Design the rotating support for the diffraction grating in a bench spectrophotometer. It swings through 47° on a vertical axis, and its angle sets the wavelength.

Heights are from the top of the upper bearing, which is flush with its 21 mm housing. Both bearings are 8 x 16 x 5 mm; the lower one spans -24 to -29 mm. Only their inner rings, 10.6 mm across, may be touched.

The grating is a glass block, 25 x 25 x 6 mm and 9 g. The beam meets it at +22 mm, and its middle belongs there. The spot must not wander as it turns.

Below the bearings a drive wheel with an 8 mm bore fills -29 to -45 mm. Its M3 set screw, at -42 mm, comes from the side the ruled face looks towards and must fix the wheel's angle to the grating. If the drive hits a stop, allow 1 N m of bending in the spindle.

There is room for 17 mm round the axis, up to +38 mm. Stray light spoils readings. Yearly need: 3,000.

Spindle and table are one piece, so there is no joint between them to slip. It is turned from 6061 aluminium on a centre, then milled, and anodised black against stray light.

The ruled face lies exactly on the axis, so the spot stays put as the grating turns. For that, the 19.5 mm table is milled away to 6 mm behind the axis, the thickness of the glass. What remains is a back 15.4 mm wide to bond against. The ledge is at 22 - 12.5 = 9.5 mm, which centres the grating on the beam. Nothing stands in front of the glass above that.

Under the table a 10 mm shoulder, 1 mm high, rests on the inner ring alone and lifts the table clear of the housing.

The spindle is 7.98 mm thick, which leaves a film for adhesive in the bearings. Bending of 1,000 N mm over a section of 50 mm³ gives 20 MPa, which is little for this alloy. A flat, 10 mm long at the lower end, takes the set screw and fixes the wheel's angle.

CAD program (CadQuery, mm):

```python
"""Grating table."""

import cadquery as cq

BEAM_Z = 106
OPTIC_D = 25
GRATING_T = 6
WORM_Z = 50
WHEEL_T = 6
WHEEL_HUB_L = 8
WHEEL_STEP = 2
SPINDLE_D, SHOULDER_D, SPINDLE_FLAT, TABLE_D, TABLE_H = 8, 10, 10, 19.5, 32
BEARING_Z = (WORM_Z + WHEEL_T / 2 + WHEEL_STEP, 84)
SPINDLE_L = BEARING_Z[1] - WORM_Z + WHEEL_T / 2 + WHEEL_HUB_L
LEDGE = BEAM_Z - OPTIC_D / 2 - BEARING_Z[1]


def block(x0, x1, y0, y1, z0, z1):
    return cq.Workplane("XY").box(x1 - x0, y1 - y0, z1 - z0, centered=False).translate((x0, y0, z0))


result = (
    cq.Workplane("XY")
    .circle((SPINDLE_D - 0.02) / 2)
    .extrude(-SPINDLE_L)
    .faces("<Z")
    .edges()
    .chamfer(0.5)
    .faces(">Z")
    .workplane()
    .circle(SHOULDER_D / 2)
    .extrude(1)
    .faces(">Z")
    .workplane()
    .circle(TABLE_D / 2)
    .extrude(TABLE_H - 1)
    .cut(block(-TABLE_D, TABLE_D, -TABLE_D, GRATING_T, LEDGE, TABLE_H))  # the ruled face lies on the axis
    .cut(block(-5, 5, -5, 0.5 - SPINDLE_D / 2, -SPINDLE_L, SPINDLE_FLAT - SPINDLE_L))
)
```
